A terminal box at the head of a floodlight mast needs a removable lid, 60 a year. The fitter opens it 30 m up in wind and rain, so it must not be able to fall.

Datum is the middle of the box's front. The opening is 296 wide and 326 high. Round it runs a flat rim, 340 × 370, with M5 threads at (±162, ±165), (±162, 0) and (0, ±177). The screws are 14 mm long and the rim 5 mm thick. Between rim and lid lies soft foam, 7 mm thick when free and as large as the rim. Spacers, 10 mm outside and 5 long, sit round the screws and stop the squeeze; the foam then pushes back with 25 kPa.

A 2 mm wire lanyard with a snap hook ties the lid to the rim's side, at x = 180 and mid-height; it needs a 6 mm hole.

The lid only has to stay flat between its screws, so it needs no folds. The foam covers about 28,400 mm² and pushes with 710 N, or 89 N a screw. Between screws about 165 mm apart, the edge of a 3 mm sheet bows by 0.1 to 0.5 mm, depending on how firmly the screws hold it. The foam is squeezed by 2 mm, so it stays tight.

With 3 mm of lid and 5 of spacer, the screw has 6 mm left, enough for the rim's full thread. Holes of 5.5 mm let all eight screws find their threads.

I cut the lid from S235 to the rim's outline, with corners of R 20 that won't tear a glove. An ear on its side carries the lanyard's hole beyond the foam, so the wire never crosses the seal. Everything is one laser-cut blank, galvanised afterwards, with no thread to protect.

CAD program (build123d, mm):

```python
"""Box lid. The origin is the middle of its back, which lies on the spacers, 5 mm in front of the rim."""

from build123d import *

LANYARD_EAR = 20
LANYARD_HOLE = 6
HOLE_M5 = 5.5
BOX_W = 300
BOX_H = 330
BOX_T = 2
BOX_R = 5
LID_T = 3
BOX_RIM = 20
LID_GAUGE = 12
BOX_EDGE = BOX_W / 2 + BOX_RIM
LID_SCREWS = [(x * (BOX_W / 2 + LID_GAUGE), y * (BOX_H / 2 + LID_GAUGE * (not x))) for x in (-1, 0, 1) for y in (-1, 0, 1) if x or y]


def lanyard_ear(edge):
    """Stands out from a cover's or rim's side, at x = edge."""
    with BuildSketch() as ear:
        with Locations((edge, 0)):
            Rectangle(LANYARD_EAR, LANYARD_EAR)
        with Locations((edge + LANYARD_EAR / 2, 0)):
            Circle(LANYARD_EAR / 2)
            Circle(LANYARD_HOLE / 2, mode=Mode.SUBTRACT)
    return ear.sketch


thickness = LID_T
hole = HOLE_M5
opening = False
ear = True

with BuildPart() as face:
    with BuildSketch():
        RectangleRounded(2 * BOX_EDGE, BOX_H + 2 * BOX_RIM, BOX_RIM)
        if ear:
            add(lanyard_ear(BOX_EDGE))
        if opening:
            RectangleRounded(BOX_W - 2 * BOX_T, BOX_H - 2 * BOX_T, BOX_R, mode=Mode.SUBTRACT)
    extrude(amount=thickness)
    with Locations(*LID_SCREWS):
        Hole(hole / 2)

result = face.part
```
